Two AAA cells sit side by side in the back of a handheld yarn tester, and users change them without tools. The cover for them is needed 3,000 times a year.

- Opening: 44.3 x 57.1 mm, corner radius 3.15 mm, with a floor 1.5 mm below the tester's back. The cover must lie flush; the cells, 10.5 mm across at most, come within 0.25 mm of the floor's level.
- Lower edge: two pockets under the wall, 7 mm wide, 12 mm either side of the centre, cut from 1.85 mm inside the edge to 2.15 mm past it. They run from 0.1 mm above the floor to 1.9 mm below it.
- Upper edge: a slot 9 mm wide runs from 1.5 mm inside the edge to 2.9 mm past it, ending at a ledge 1.5 mm thick under the floor. A finger-nail recess lies above the ledge.
- Room under the slot: 15 mm deep. More than 6.5 mm down it is 11 mm wide and ends 3 mm past the edge.
- It must stay shut in the hand and not catch on yarn.

The cover hooks in at one end and snaps at the other, so it has no loose parts. It is moulded in ABS, which is tough enough for a snap; 3,000 a year supports the tool.

The plate is 44 x 56.8 x 1.5 mm, 0.15 mm clear all round. Two tongues, 6 mm wide and 1.2 mm thick, reach under the lower wall.

The latch is a hairpin 8 mm wide and 1.2 mm thick, with a 0.9 mm barb under the ledge. It has to bend about 0.83 mm. A straight leg 8 mm long would strain 1.5 x 1.2 x 0.83 / 8² = 2.3%, about where ABS yields. Folding puts about 16 mm of spring between root and barb within 9 mm of depth. It should let go at about 5 N, to be tested.

The barb's 30 degree lead-in lets the door push shut. The hairpin's end stays 0.1 mm below the back, out of the yarn's way. Its gap and the barb's catch both open outward, so the mould needs no slides.

CAD program (FreeCAD, mm):

```python
"""Battery door."""

import math

import FreeCAD as App
import Part
from FreeCAD import Vector

RIB = 1.2
LIP_PLAY = 0.1
PLAY = 0.15
DOOR_W = 44
DOOR_L = 56.8
DOOR_T = 1.5
DOOR_R = 3
TONGUE_X, TONGUE_W, TONGUE_L = 12, 6, 1.8
LATCH_W, LATCH_T, LATCH_H, LATCH_OUT, BARB = 8, 1.2, 7, 3, 0.9  # lets go at about 5 N; the door's edge stops it
BARB_Y = -DOOR_T - LIP_PLAY
DRAFT = math.tan(math.radians(5))


def door_outline(y, inset):
    """The door's rounded outline at height y, drawn in by inset."""
    x, low, high, r = DOOR_W / 2 - inset, inset, DOOR_L - inset, DOOR_R - inset
    k = r * (1 - math.sqrt(0.5))

    def line(a, b):
        return Part.LineSegment(Vector(a[0], y, a[1]), Vector(b[0], y, b[1])).toShape()

    def arc(a, b, c):
        return Part.Arc(Vector(a[0], y, a[1]), Vector(b[0], y, b[1]), Vector(c[0], y, c[1])).toShape()

    return Part.Wire([
        line((-x + r, low), (x - r, low)),
        arc((x - r, low), (x - k, low + k), (x, low + r)),
        line((x, low + r), (x, high - r)),
        arc((x, high - r), (x - k, high - k), (x - r, high)),
        line((x - r, high), (-x + r, high)),
        arc((-x + r, high), (-x + k, high - k), (-x, high - r)),
        line((-x, high - r), (-x, low + r)),
        arc((-x, low + r), (-x + k, low + k), (-x + r, low)),
    ])


def tongue_outline(x, y, inset):
    """A tongue's rectangle around x at height y, drawn in by inset."""
    w, low, high = TONGUE_W / 2 - inset, -0.3 - TONGUE_L + inset, -0.3 + TONGUE_L - inset
    return Part.makePolygon([Vector(x - w, y, low), Vector(x + w, y, low), Vector(x + w, y, high),
                             Vector(x - w, y, high), Vector(x - w, y, low)])


def latch_outline():
    """The outline of the door's hairpin spring and its barb, in y and z."""
    root, tip, top = DOOR_L - LATCH_T / 2, DOOR_L + LATCH_OUT - LATCH_T / 2, DOOR_T - LATCH_T / 2 - LIP_PLAY
    half = LATCH_T / 2
    slope = PLAY / (LATCH_H + top)
    lean = math.atan(slope)
    dy, dz = half * math.sin(lean), half * math.cos(lean)

    # the bend runs on smoothly from both legs
    middle = (root + tip) / 2
    bend_r = (tip - root - 2 * PLAY) / 2 / math.cos(lean)
    bend_y = -LATCH_H + bend_r * math.sin(lean)

    # where the barb's lead-in leaves the outer leg
    rise = (half + BARB) / 2.6
    leg_y, leg_z = -LATCH_H - dy, tip - PLAY + dz
    lead_y = (leg_z - slope * leg_y - tip + rise * (BARB_Y - 3)) / (rise - slope)
    lead_z = tip + rise * (lead_y - BARB_Y + 3)

    def point(y, z):
        return Vector(-LATCH_W / 2, y, z)

    root_out, root_in = point(top - dy, root - dz), point(top + dy, root + dz)
    down_out, down_in = point(-LATCH_H - dy, root + PLAY - dz), point(-LATCH_H + dy, root + PLAY + dz)
    up_out, up_in = point(leg_y, leg_z), point(-LATCH_H + dy, tip - PLAY - dz)
    tip_in = point(top + dy, tip - dz)
    tip_out = point(top + LIP_PLAY, tip + math.sqrt(half ** 2 - LIP_PLAY ** 2))

    barb = Part.makePolygon([
        up_out, point(lead_y, lead_z), point(BARB_Y - 0.4, tip + half + BARB), point(BARB_Y, tip + half + BARB),
        point(BARB_Y, tip + half), point(top + LIP_PLAY, tip + half), tip_out])  # barb with its 30 degree lead-in
    return Part.Wire(
        [Part.LineSegment(root_out, down_out).toShape(),
         Part.Arc(down_out, point(bend_y - bend_r - half, middle), up_out).toShape()]
        + barb.Edges
        + [Part.Arc(tip_out, point(top + half, tip), tip_in).toShape(),
           Part.LineSegment(tip_in, up_in).toShape(),
           Part.Arc(up_in, point(bend_y - bend_r + half, middle), down_in).toShape(),
           Part.LineSegment(down_in, root_in).toShape(),
           Part.Arc(root_in, point(top + half, root), root_out).toShape()])


door = Part.makeLoft([door_outline(0, 0), door_outline(DOOR_T, DOOR_T * DRAFT)], True, True)
tongues = [Part.makeLoft([tongue_outline(x, 0, 0), tongue_outline(x, -RIB, RIB * DRAFT)], True, True)
           for x in (-TONGUE_X, TONGUE_X)]
latch = Part.Face(latch_outline()).extrude(Vector(LATCH_W, 0, 0))

result = door.multiFuse(tongues + [latch]).removeSplitter()
Part.show(result)
```
